Nearly all force between a robot's wrist and its tool passes through this elastic part, which carries bonded strain gauges, 8 mm long and 2.8 mm wide, on the wrist side. The wrist holds it in a 55 mm bore against a flat seat with a 43 mm opening, by six M3 screws on a 49 mm circle from 30° in steps of 60°, and a 3 mm dowel at radius 24.5, 60°. The tool mount's hub is 24 mm across with a 6.97 mm pilot, and has three M4 screws at radius 8 (0°, 120°, 240°) and a 3 mm dowel at radius 8, 60°. The tool mount's back lies 9.75 mm from the seat, and the M3 heads, 3 mm high, must fit in between. A 30 N pull along the axis should give at least 25 microstrain at the gauges, and a 12 N m twist must do no harm. The volume is 4,000 a year.

Strain has to gather where the gauges sit, so a stiff rim and a stiff hub are joined by three thin spokes. They are what remains between three windows milled in a turned disc.

Each spoke is 8 mm long, 3 wide and 5 thick. At 30 N it takes 10 N. The rounded corners widen its very ends, so strain peaks about 0.75 mm in, where it is 3.4 mm wide: 10 × 3.25 ÷ 14.2 mm³ = 2.3 MPa, or 32 microstrain. With the disc's full 6 mm of thickness it would be 10 × 3.25 ÷ 20.4 mm³ = 1.6 MPa, or 22 microstrain, which misses the 25 by 3. So a groove 1 mm deep is turned in the tool side, from radius 12.25 to 20.75, which is 0.25 mm past the spokes at both ends. A 12 N m twist puts 242 N on each: 242 × 4 ÷ 7.5 mm³ = 129 MPa. That is far below the yield of 7075-T6, chosen for its high elastic limit. Corners of 1.5 mm radius ease the spokes' roots.

The rim keeps its 6 mm of thickness, which leaves 0.75 mm between the M3 heads and the tool mount. The windows start at radius 12.5, so the 24 mm hub touches no spoke. Both dowels press into this part; the M4 threads are in its hub.

The part in FreeCAD (millimetres):

```python
"""Sensor flexure. What acts on the tool passes through its three gauged spokes: 30 N strains them by about 32 microstrain near their roots.
The wrist's seat is at z = -26, and the tool lies toward -z."""

import math
import FreeCAD as App
import Part
from FreeCAD import Vector

SPIGOT_PLAY = 0.025
DOWEL_PRESS = 0.02
DOWEL_D = 3
CLEARANCE = {2.5: 2.9, 3: 3.4, 4: 4.5, 5: 5.5, 6: 6.6}
FLEXURE_Z, FLEXURE_THICK, FLEXURE_R, FLEXURE_SCREW_R = -26, 6, 27.5, 24.5
FLEXURE_SCREW_ANGLES = (30, 90, 150, 210, 270, 330)
FLEXURE_DOWEL_ANGLE = 60
HUB_SCREW_R = 8
HUB_PILOT_R = 3.5
HUB_DOWEL_ANGLE = 60
SPOKE_ANGLES, SPOKE_R, SPOKE_LENGTH, SPOKE_WIDTH, SPOKE_CORNER = (0, 120, 240), 16.5, 8, 3, 1.5
GROOVE_DEPTH, GROOVE_PAST = 1, 0.25  # in the tool side, to thin the spokes to 5; and how far it runs past their ends


def polar(r, angle, z=0):
    return Vector(r * math.cos(math.radians(angle)), r * math.sin(math.radians(angle)), z)


def turned(outside, inside):
    """A turned piece; both profiles run from its low end to its high end."""
    points = [Vector(r, 0, z) for r, z in outside + inside[::-1]]
    section = Part.Face(Part.makePolygon(points + points[:1]))
    return section.revolve(Vector(0, 0, 0), Vector(0, 0, 1), 360)


def through(d, depth):
    """What a drill or reamer leaves: the mouth is at the origin, and the hole goes toward -z."""
    return Part.makeCylinder(d / 2, depth, Vector(0, 0, -depth))


def cut(part, shape, places):
    """Takes a shape out of the part, at each place."""
    return part.cut([shape.translated(place) for place in places])


def from_above(r, angles, z):
    return [polar(r, angle, z) for angle in angles]


FLEXURE_DOWELS = from_above(FLEXURE_SCREW_R, [FLEXURE_DOWEL_ANGLE], FLEXURE_Z) + from_above(HUB_SCREW_R, [HUB_DOWEL_ANGLE], FLEXURE_Z)


def flexure_profile():
    r, low = FLEXURE_R - SPIGOT_PLAY, FLEXURE_Z - FLEXURE_THICK
    inner, outer = (SPOKE_R + way * (SPOKE_LENGTH / 2 + GROOVE_PAST) for way in (-1, 1))
    groove = [(inner, low), (inner, low + GROOVE_DEPTH), (outer, low + GROOVE_DEPTH), (outer, low)]
    return [*groove, (r, low), (r, FLEXURE_Z - 0.3), (r - 0.3, FLEXURE_Z)], [(HUB_PILOT_R + 0.3, low), (HUB_PILOT_R, low + 0.3), (HUB_PILOT_R, FLEXURE_Z)]


def flexure_windows():
    low = FLEXURE_Z - FLEXURE_THICK
    ring = Part.makeCylinder(SPOKE_R + SPOKE_LENGTH / 2, FLEXURE_THICK, Vector(0, 0, low))
    ring = ring.cut(Part.makeCylinder(SPOKE_R - SPOKE_LENGTH / 2, FLEXURE_THICK, Vector(0, 0, low)))
    spoke = Part.makeBox(2 * SPOKE_LENGTH, SPOKE_WIDTH, FLEXURE_THICK, Vector(SPOKE_R - SPOKE_LENGTH, -SPOKE_WIDTH / 2, low))
    windows = ring.cut([spoke.rotated(Vector(0, 0, 0), Vector(0, 0, 1), angle) for angle in SPOKE_ANGLES])
    return [window.makeFillet(SPOKE_CORNER, [e for e in window.Edges if e.BoundBox.ZLength > FLEXURE_THICK / 2])
            for window in windows.Solids]


part = turned(*flexure_profile())
part = part.cut(flexure_windows())
part = cut(part, through(CLEARANCE[3], FLEXURE_THICK), from_above(FLEXURE_SCREW_R, FLEXURE_SCREW_ANGLES, FLEXURE_Z))
part = cut(part, through(4, FLEXURE_THICK), from_above(HUB_SCREW_R, SPOKE_ANGLES, FLEXURE_Z))
part = cut(part, through(DOWEL_D - DOWEL_PRESS, FLEXURE_THICK), FLEXURE_DOWELS)

result = part
Part.show(result)
```
